Needed: 720,000 a year of the insulating core of a C13 outlet, the block that enters a C14 plug's shroud and surrounds its contacts. Datum: middle of the outlet's face; x toward the live pins, y along the long side, depths rearward, mm.
- IEC 60320 sheet F: 15.8 (x) by 23 (y), two corners cut 4.5 on the earth side.
- Pins 4 (x) by 2 (y): live at (2, ±7), earth at (−2, 0).
- The housing's floor, from 18 to 19.2 deep, has a matching opening with 0.1 play a side. Rests behind it stand 20.4 deep.
- One sprung contact for each pin, 4.8 across y, comes from behind and ends 4 deep or more. Its bar lies between 20.4 and 26.9 deep and runs on sideways.
- 208 V: 2 clearance and 2.5 creepage from live to earth.
- Plug push 150 N; air 45 °C; class V-0.

The plug fixes the outside, so the choices lie inside and at the foot. The part is moulded in PBT-GF30 V0 with a straight pull, its face in the cavity half.

Behind the housing's floor the foot widens by 1.5 mm all round and is 1.2 mm thick. It cannot pass the opening, and the rests shut it in from behind, so it needs no fastener.

The inside is hollow and open to the rear, with 1.2 mm walls. Two partitions, 1.3 mm thick at y ±3.5, make a chamber for each contact. The earth chamber is 5.7 mm across, which leaves a 4.8 mm contact 0.45 mm a side at the foot.

Live and earth bars would face each other across only 2.2 mm. The partitions therefore run on 8.5 mm behind the foot, 2 mm past the bars, as barriers that lengthen the path between them. The face is 1.5 mm thick, with slots of 4.6 x 2.4 mm for the pins.

CAD program (OpenSCAD, mm):

```openscad
// C13 boss. The rear of its foot lies on z = 0, 20.4 deep in the outlet; z points forward, so that the face is at z = 20.4.

$fn = 96;
eps = 0.01;

SIDES = [-1, 1];
C13_BOSS = [15.8, 23, 4.5];
C13_PITCH = 14;
C13_OFFSET = 4;
C13_SLOT = [4.6, 2.4];  // for C14 pins of 4 x 2
C13_DEEP = 18;
C13_PINS = [
    [C13_OFFSET / 2, -C13_PITCH / 2],
    [C13_OFFSET / 2, C13_PITCH / 2],
    [-C13_OFFSET / 2, 0]
];
C13_PROUD = 1.5;
WALL = 1.2;
PARTITION = 1.3;
DRAFT = 0.5;
FLOOR = C13_PROUD - C13_DEEP;
BOSS_BACK = FLOOR - 2 * WALL;
BOSS_R = 2;
BOSS_FOOT = 1.5;
BOSS_TOP = 1.5;
BAR_H = 6.5;
BARRIER_H = BAR_H + 2;  // the partitions stand out past the bars

size = C13_BOSS;
proud = C13_PROUD;
pins = C13_PINS;
slot = C13_SLOT;
partition_ys = [for (s = SIDES) s * C13_PITCH / 4];

height = proud - BOSS_BACK;
partitions = [for (y = partition_ys) [0, y]];
partition_size = [size[0] + 2 * BOSS_FOOT, PARTITION];

// Rounds the outer corners of a 2D shape.
module rounded(r) {
    offset(r = r) offset(delta = -r) children();
}

// The outline of an outlet's face, grown all round; a C13 has its chamfers toward -x.
module keyed(size, grow = 0) {
    x = size[0] / 2 + grow;
    y = size[1] / 2 + grow;
    k = size[2] + 0.6 * grow;
    polygon([[x, -y], [x, y], [k - x, y], [-x, y - k], [-x, k - y], [k - x, -y]]);
}

// Extrudes a convex outline from z = 0 to h, narrowing by DRAFT, with a root of eps below z = 0.
module drafted(h) {
    hull() {
        translate([0, 0, -eps])
            linear_extrude(eps) children();
        translate([0, 0, h - eps])
            linear_extrude(eps) offset(delta = -h * tan(DRAFT)) children();
    }
}

module foot() {
    linear_extrude(WALL)
        rounded(BOSS_R + BOSS_FOOT) keyed(size, grow = BOSS_FOOT);
}

module boss() {
    translate([0, 0, WALL])
        drafted(height - WALL)
            rounded(BOSS_R) keyed(size);
}

// A chamber for each contact
module chambers() {
    for (pin = pins)
        drafted(height - BOSS_TOP)
            rounded(BOSS_R - WALL)
                difference() {
                    intersection() {
                        keyed(size, grow = -WALL);
                        translate([0, pin[1]])
                            square([size[0], C13_PITCH / 2], center = true);
                    }
                    for (p = partitions)
                        translate(p) square(partition_size, center = true);
                }
}

// The partitions run on as barriers between live and earth bars
module barriers() {
    for (p = partitions)
        translate(p)
            mirror([0, 0, 1])
                drafted(BARRIER_H)
                    square(partition_size, center = true);
}

// Pin slots
module slots() {
    for (pin = pins)
        translate([pin[0], pin[1], height - BOSS_TOP - eps])
            linear_extrude(BOSS_TOP + 2 * eps)
                square(slot, center = true);
}

difference() {
    union() {
        difference() {
            union() {
                foot();
                boss();
            }
            chambers();
        }
        barriers();
    }
    slots();
}
```
